On the truck of a withdrawable circuit breaker, a 20 mm racking screw reaches up to 123 mm out through the carriage's rear flange, and this piece on the flange's rear face keeps the tail from sagging while it turns and slides; later in the travel the tail leaves the piece, and on the way back it has to find its way in again. Measured from the midpoint between the flange's two 9 mm bolt holes, which lie 28 mm to either side, the screw's axis is 3 mm lower and a shelf runs 18 mm below; the flange is 5 mm thick and its bolts come from the front. The tail weighs about 11 N and its end has a 1.5 mm chamfer; the truck stands indoors, and 800 pieces a year are needed.

With 11 N to carry, this is a plain block with a hole. It is sawn from 35 x 15 mm flat bar in S235, 90 mm long, then milled to 34 mm, drilled, tapped and zinc plated.

- **Bore:** 21 mm, so the screw has 0.5 mm all round. With its 1.5 mm chamfer the tail still enters when it is up to 2 mm off axis.
- **Height:** 34 mm, centred on the bolts, ends 1 mm above the shelf and leaves 3.5 mm of steel under the bore.
- **Thickness:** 15 mm gives thread for the bolts. An M8 x 20 through a 1.2 mm washer and the 5 mm flange engages 13.8 mm and doesn't come out behind.
- **Rear corners:** milled to a 6 mm radius.

The part in OpenSCAD (millimetres):

```openscad
// Screw steady. Carries the racking screw's tail while the truck is out of service.

$fn = 96;

STEADY_W = 90;
STEADY_H = 34;
STEADY_T = 15;
STEADY_SCREW_X = 28;
AXLE_Z = -22;
RACK_Z = -25;
RACK_D = 20;
CORNER_R = 6;
eps = 0.01;

module outline() {
    hull() {
        translate([-STEADY_W / 2, 0])
            square([STEADY_W, STEADY_T - CORNER_R]);
        for (side = [-1, 1])
            translate([side * (STEADY_W / 2 - CORNER_R), STEADY_T - CORNER_R])
                circle(r = CORNER_R);
    }
}

// A hole along y through the steady, centred at (x, z).
module drill(d, x, z) {
    translate([x, -eps, z])
        rotate([-90, 0, 0])
            cylinder(d = d, h = STEADY_T + 2 * eps);
}

difference() {
    translate([0, 0, -STEADY_H / 2])
        linear_extrude(height = STEADY_H)
            outline();
    for (x = [-STEADY_SCREW_X, STEADY_SCREW_X])
        drill(8, x, 0);
    drill(RACK_D + 1, 0, RACK_Z - AXLE_Z);
}
```
